One servo tilts all four rotors of an unmanned aircraft. It stands upright in the nose, just ahead of a cross frame, and needs a mount that holds it when the tilt jams.

Measured in mm from the tail (x), the centre line (y) and the ground (z):

- Servo case: 20 in x by 40 in y, centred at x 800, y 0, top at z 141.
- Its mounting lugs are 2.5 thick, underside at z 128.5, with holes 10 × 48 apart for 2.2 × 9.5 tapping screws driven from above.
- Its lead leaves the right-hand end of the case low down. The servo is put in from above with the lead on it.
- The cross frame's front face is at x 789.75 and rises to z 141. Two windows for leads go through it, each 14 wide and 17 high, centred at y ±19, z 125.5.
- Side walls at y ±28.5 are 1.5 thick and may be slotted.
- The servo's rod runs aft at z 149 and can pull or push with up to 300 N.

The yearly number is 1,000.

The cross frame has the wing deck glued behind it, so I let it take the rod's pull. The plate's opening has no rear edge: the servo's case stands 0.25 mm from the frame and leans on it when the rod pulls. A push, and the tipping that the high rod causes, go to the four screws and the strip in front, and are still to be tested. The plate closes round the other three sides, with 0.25 mm in front and 1 mm at each end.

The plate is 5 mm birch plywood. The tapping screws cut their own thread in it and run through its full depth, where a 2 mm sheet would give them less than half the hold. The 1.6 mm pilots are drilled in a jig after laser cutting.

It is 25 mm long and 57 mm wide, and butts on the frame. The frame's windows lie behind most of that joint, so only the outer 2.5 mm of the plate's rear edge on each side is glued to it. One 14 mm tab on each side goes through the wall and carries the load there.

A notch 4 mm wide, 2 mm deeper than the opening, lets the servo's lead slip through as the case goes down.

CAD program (CadQuery, mm):

```python
"""Servo plate.

X and Y are measured as in the brief; z = 0 is the plate's underside, 123.5 above the ground.
The rails are the side walls, and the front former is the cross frame.
"""

import cadquery as cq

FRONT_X = 758
REAR_X = 396
SHAFTS_X = (FRONT_X, REAR_X)
SERVO_X = 800
SERVO_L = 40
SERVO_W = 20
SERVO_HOLES = (48, 10)
RAIL_T = 1.5
TAB_L = 14
RAIL_Y, RAIL_OUT = 28.5, 30
FORMER_AHEAD = 31
SERVO_PLATE_T, SERVO_PLATE_L, SERVO_PILOT = 5, 25, 1.6
SERVO_PLAY, SERVO_NOTCH = (0.25, 1), (4, 2)  # beside the case and at its ends; the notch for its lead
FORMERS_X = [wing + FORMER_AHEAD for wing in SHAFTS_X]
BOX_X = (FORMERS_X[1] + RAIL_T / 2, FORMERS_X[0] - RAIL_T / 2)  # between the formers
NOSE_START = BOX_X[1] + RAIL_T


def tray_outline(span, tabs):
    """A plate between the rails, with tabs through them."""
    return (
        cq.Sketch()
        .push([(sum(span) / 2, 0)])
        .rect(span[1] - span[0], 2 * RAIL_Y)
        .reset()
        .push([(x, 0) for x in tabs])
        .rect(TAB_L, 2 * RAIL_OUT)
        .reset()
    )


SERVO_SCREWS = [(SERVO_X + a * SERVO_HOLES[1] / 2, b * SERVO_HOLES[0] / 2) for a in (-1, 1) for b in (-1, 1)]


def servo_plate_blank():
    """Holds the servo against the front former, which takes the drive rod's pull."""
    outline = (
        tray_outline((NOSE_START, NOSE_START + SERVO_PLATE_L), [SERVO_X])
        .push([(SERVO_X - 1, 0)])
        .rect(SERVO_W + 2 * SERVO_PLAY[0] + 2, SERVO_L + 2 * SERVO_PLAY[1], mode="s")
        .reset()
        .push([(SERVO_X, -SERVO_L / 2 - SERVO_PLAY[1])])
        .rect(SERVO_NOTCH[0], 2 * SERVO_NOTCH[1], mode="s")
        .reset()
        .clean()
    )
    return cq.Workplane("XY").placeSketch(outline).extrude(SERVO_PLATE_T)


result = (
    servo_plate_blank()
    .faces(">Z")
    .workplane(origin=(0, 0, 0))
    .pushPoints(SERVO_SCREWS)
    .hole(SERVO_PILOT)
)
```
